The tail floor of our quadcopter is a 2 mm carbon plate, 26.8 mm wide, that overhangs its clamp by some 60 mm. A window of 12 by 26 mm weakens its middle. I want something under it that ties its four standoffs together and keeps the floor from racking.

With the origin midway between the standoffs, they stand on the floor at (±9.75, ±23.5). M3 x 10 screws come up into them from below, with heads 5.7 mm across. The standoffs are tapped 9.5 mm deep and need at least 5 mm of thread. At full throttle the battery presses about 36 N down through the front pair. There is 10 mm between the floor and the ground. Every gram counts. Quantity: 10,000 a year.

The screws that hold the standoffs can hold this piece too, so it adds no hardware. I make it a flat cross, with each arm running from one standoff to the one diagonally opposite. Diagonals resist racking directly, and they pass under the window where the floor is weakest.

The material is 2 mm carbon-epoxy plate, like the floor. The M3 x 10 screw then passes 4 mm of plate and still has 6 mm in the standoff. With its head, the piece takes under 4 mm of the 10 mm below.

The strips are 4 mm wide. At each end a round eye of 6.4 mm gives the 5.7 mm screw head a full seat round a 3.2 mm hole. Inside corners have a 1.5 mm radius, which a 2.4 mm router cutter can follow. The lower outline and the hole mouths are chamfered 0.3 mm.

The part in CadQuery (millimetres):

```python
"""Brace. Doubles the tail floor from below, crosswise between the short standoffs' screws."""

import math

import cadquery as cq

PLATE_T = 2
TIP_R = 0.6
EDGE_BREAK = 0.3  # chamfer of outlines and lead-in of screw holes
SCREW_HOLE = 3.2
REAR_X, WAIST_Y, TAIL_Y = 9.75, 34, 81
RADIO_Y = (WAIST_Y + TAIL_Y) / 2
BRACE_W, BRACE_EAR_R, BRACE_BLEND_R = 4, 3.2, 1.5


def pair(x, y):
    return [(-x, y), (x, y)]


SHORT_POSTS = pair(REAR_X, WAIST_Y) + pair(REAR_X, TAIL_Y)

posts = [(x, y - RADIO_Y) for x, y in SHORT_POSTS]

part = cq.Workplane("XY").pushPoints(posts).circle(BRACE_EAR_R).extrude(PLATE_T)
for x, y in posts[:2]:
    length = 2 * math.hypot(x, y) + BRACE_W
    angle = math.degrees(math.atan2(y, x))
    part = part.union(cq.Workplane("XY").slot2D(length, BRACE_W, angle).extrude(PLATE_T))

part = (
    part.edges("|Z")
    .filter(lambda e: abs(e.Center().y) < TAIL_Y - RADIO_Y - TIP_R)
    .fillet(BRACE_BLEND_R)
)
part = part.cut(cq.Workplane("XY").pushPoints(posts).circle(SCREW_HOLE / 2).extrude(PLATE_T))

result = part.faces("<Z").edges().chamfer(EDGE_BREAK)
```
